- Carries a screw presenter of 3.2 kg, from which a robot picks screws.
- Datum: midway between the two front posts; distances run rearward.
- Four posts of 30 x 30 mm, tapped M8 at their centres: 63 mm either side of the middle, at 0 and 207 mm.
- The presenter stands on four feet, 16 mm across and 9 mm high, tapped M4 from below: 40 mm either side, nominally at 13 and 168 mm.
- A stop bar, 62 x 8 mm, with two M4 threads 40 mm apart, bears on the presenter's front. Its middle is nominally at -16 mm.
- The pickup point must be set onto the robot's fixed line, 3 mm either way, and found again after the presenter has been removed.
- Moving work passes 90 mm left of the middle.

Setting the pickup point is the real task; 3.2 kg is no load for a plate on four posts. So the four presenter holes and the two for the stop bar are slots, 4.5 mm wide and 6 mm between end centres, all running front to rear. The presenter is moved onto the line, the bar is pushed against it and locked, and a removed presenter goes back to the same line.

The plate is 156 x 250 mm. Its sides are flush with the posts' outer faces, which leaves 12 mm to the moving work. It is 10 mm thick: the M8 countersinks take 4.5 mm and leave 5.5 mm under the heads. 

It is laser-cut from 6061, the slots are milled, and the countersinks follow in a jig.

CAD program (build123d, mm):

```python
"""Pedestal plate.

Origin: the middle of the front edge, on the underside; y runs rearward. The brief's datum, midway between the front posts, is at y = 24.
POST_Y and PEDESTAL_Y, the plate's front edge, both count from a line on the machine's base, further forward.
"""

from build123d import *

X, Y, Z = Vector(1, 0, 0), Vector(0, 1, 0), Vector(0, 0, 1)
CUT, BOTH = Mode.SUBTRACT, (-1, 1)
CLEAR = {3: 3.4, 4: 4.5, 5: 5.5, 6: 6.6, 8: 9}
CSK = 2.24  # ISO 10642 head, in diameters
POST_X = 63
POST_Y = (218, 425)
PEDESTAL_W, PEDESTAL_L, PEDESTAL_T, PEDESTAL_Y = 156, 250, 10, 194
FEEDER_Y = 12
FEEDER_FEET = [Vector(s * 40, FEEDER_Y + y) for s in BOTH for y in (25, 180)]
FEEDER_SETTING = 6  # the pickup point is set on the bit's line, and the stop bar then locked against the presenter
STOP_BAR = (62, 8, 14)


def span(width, middle=0):
    return middle - width / 2, middle + width / 2


def patch(us, vs, r=0, mode=Mode.ADD):
    """A rectangle of a sketch between two pairs of limits."""
    w, h = abs(us[1] - us[0]), abs(vs[1] - vs[0])
    with Locations((sum(us) / 2, sum(vs) / 2)):
        RectangleRounded(w, h, r, mode=mode) if r else Rectangle(w, h, mode=mode)


def aim(spot, way):
    """The place at a spot whose z runs along way."""
    return Location(Plane(origin=spot, z_dir=way))


def rod(d, spots, way, length, mode=Mode.ADD):
    with Locations(*[aim(spot, way) for spot in spots]):
        Cylinder(d / 2, length, align=(Align.CENTER, Align.CENTER, Align.MIN), mode=mode)


def drill(d, spots, way, depth):
    rod(d, spots, way, depth, CUT)


def cone(mouth, d, spots, way):
    """A 90 degree cone from mouth down to d: a countersink or a lead-in."""
    with Locations(*[aim(spot, way) for spot in spots]):
        Cone(mouth / 2, d / 2 - 0.1, (mouth - d) / 2 + 0.1, align=(Align.CENTER, Align.CENTER, Align.MIN), mode=CUT)


def countersink(m, spots, way, depth):
    drill(CLEAR[m], spots, way, depth)
    cone(CSK * m, CLEAR[m], spots, way)


def shifted(spots, by):
    return [Vector(spot) + by for spot in spots]


def pair(apart, way, middle=Vector()):
    return [Vector(middle) + way * (s * apart / 2) for s in BOTH]


POST_SPOTS = [Vector(s * POST_X, y) for y in POST_Y for s in BOTH]
STOP_BAR_SPOTS = pair(40, X, Y * (FEEDER_Y - STOP_BAR[1] / 2))

with BuildPart() as plate:
    with BuildSketch():
        patch(span(PEDESTAL_W), (0, PEDESTAL_L), 2)
        with Locations(*FEEDER_FEET, *STOP_BAR_SPOTS):
            SlotCenterToCenter(FEEDER_SETTING, CLEAR[4], rotation=90, mode=CUT)
    extrude(amount=PEDESTAL_T)
    countersink(8, shifted(POST_SPOTS, Vector(0, -PEDESTAL_Y, PEDESTAL_T)), -Z, PEDESTAL_T)

result = plate.part
```
